The port of an optical module guides a fibre plug onto a ferrule. In mm, x runs rearwards from the plane where the fibres meet, and heights are from the port axis.

1. Plug: MPO, bore 9.6×5.0, key 2.6 wide in a way 0.7 deep on the lower side.
2. Ferrule: 6.4×2.5, x 0 to 8, with a 7.0×3.0 collar from x 6. It is pushed rearwards with 11.8 N.
3. A separate catch has two arms 2.5 high, inner faces y ±4.3 at the closest, passing forward along the plug's flanks. Its frame, opening 8.0×4.2, bears at x 1.1 with 40 N forwards.
4. A conductive gasket, opening 7.7×3.9, seals behind the frame at x 3.1–4.6.
5. Housing: bore 12.0×8.1, with a groove 7.2 wide at x -0.15 to 1.35, down to -5.05. The port is set along x where the fibre jumper's length puts it, up to 0.25 either way, and bedded there in silver epoxy.
6. It must conduct to the housing. Make 200,000 a year.

Sleeve, back wall and neck are one zinc die casting, nickel-plated to conduct. Everything is drawn along the bore, with 0.6° of draft on sleeve, neck and bores, and the plug's bore has no seam.

The sleeve is 11.5 x 7.9 mm outside and starts 5 mm ahead of the fibre plane. A funnel, 10.7 x 6.8 mm at its mouth, leads the plug in, and the keyway admits it one way up only.

The neck, 7.9 x 4.1 mm, ends at x 6, where the ferrule's collar meets it. Plug bore and fibre faces thus share one datum. The ferrule is bonded in: 11.8 N over about 100 mm² is 0.12 MPa. The neck's walls thin to about 0.6 mm at its end.

Slots 2.7 mm high through both flanks let the catch's arms pass. A flange 7 mm wide and 1 mm thick reaches 1 mm below the sleeve into the housing's groove. The groove is 0.5 mm longer than the flange is thick, and the silver epoxy fills the rest, so that the flange bears without play. Shear across it at 40 N is only 6 MPa.

The model, in CadQuery:

```python
"""Receptacle. Keyed MPO sleeve with a funnel. The port ferrule is bonded in its neck, collar to the neck's end, so that catches and fibres share one datum."""

import cadquery as cq

PLAY = 0.1
FINE_DRAFT = 0.6
MPO_W, MPO_H, KEYWAY_W, KEYWAY_H, MOUTH_W, MOUTH_H, MOUTH_L = 9.6, 5.0, 2.6, 0.7, 10.7, 6.8, 1.1
CATCH_GAP = 8.6
LATCH_H = 2.5
MT_W = 6.4
MT_H = 2.5
MT_L = 8.0
COLLAR_L = 2.0
SLEEVE_W, SLEEVE_H, SLEEVE_L, WALL_X0, WALL_X1 = 11.5, 7.9, 5.0, 0.3, 1.1
FLANGE_W, FLANGE_T, FLANGE_DOWN, NECK_W, NECK_H = 7.0, 1.0, 1.0, 7.9, 4.1


def rounded(w, h, r):
    return cq.Sketch().rect(w, h).vertices().fillet(r)


def section(x, w, h, r, z=0, facing=1):
    """A rounded rectangle across the sleeve, facing +x (1) or -x (-1)."""
    plane = cq.Plane(origin=(x, 0, z), xDir=(0, facing, 0), normal=(facing, 0, 0))
    return cq.Workplane(plane).placeSketch(rounded(w, h, r))


def block(x0, x1, w, z0, z1, y=0):
    """A block w wide on the centre line, or a pair at +y and -y."""
    x = (x0 + x1) / 2
    return (
        cq.Workplane("XY", origin=(0, 0, z0))
        .pushPoints([(x, y), (x, -y)] if y else [(x, 0)])
        .box(x1 - x0, w, z1 - z0, centered=(True, True, False))
    )


end, front = MT_L - COLLAR_L, -1

sleeve = section(WALL_X1, SLEEVE_W, SLEEVE_H, 0.8, facing=front).extrude(SLEEVE_L + WALL_X1, taper=FINE_DRAFT)
flange = block(WALL_X1 - FLANGE_T, WALL_X1, FLANGE_W, -SLEEVE_H / 2 - FLANGE_DOWN, 0)
neck = section(WALL_X1, NECK_W, NECK_H, 0.6).extrude(end - WALL_X1, taper=FINE_DRAFT)

bore = section(WALL_X0, MPO_W, MPO_H, 0.4, facing=front).extrude(SLEEVE_L + 1, taper=-FINE_DRAFT)
funnel = (
    cq.Workplane("YZ", origin=(-SLEEVE_L, 0, 0))
    .placeSketch(
        rounded(MOUTH_W, MOUTH_H, 0.6),
        rounded(MPO_W, MPO_H, 0.6).moved(cq.Location(cq.Vector(0, 0, MOUTH_L))),
    )
    .loft()
)
keyway = section(WALL_X0, KEYWAY_W, 2 * KEYWAY_H, 0.2, -MPO_H / 2, front).extrude(SLEEVE_L + 1, taper=-FINE_DRAFT)
ferrule = section(WALL_X0, MT_W + PLAY, MT_H + PLAY, 0.1).extrude(end, taper=-FINE_DRAFT)
latches = block(-SLEEVE_L, WALL_X1, 2, -LATCH_H / 2 - PLAY, LATCH_H / 2 + PLAY, y=CATCH_GAP / 2 - PLAY + 1)

result = (
    sleeve.union(flange)
    .union(neck)
    .cut(bore)
    .cut(funnel)
    .cut(keyway)
    .cut(ferrule)
    .cut(latches)
)
```
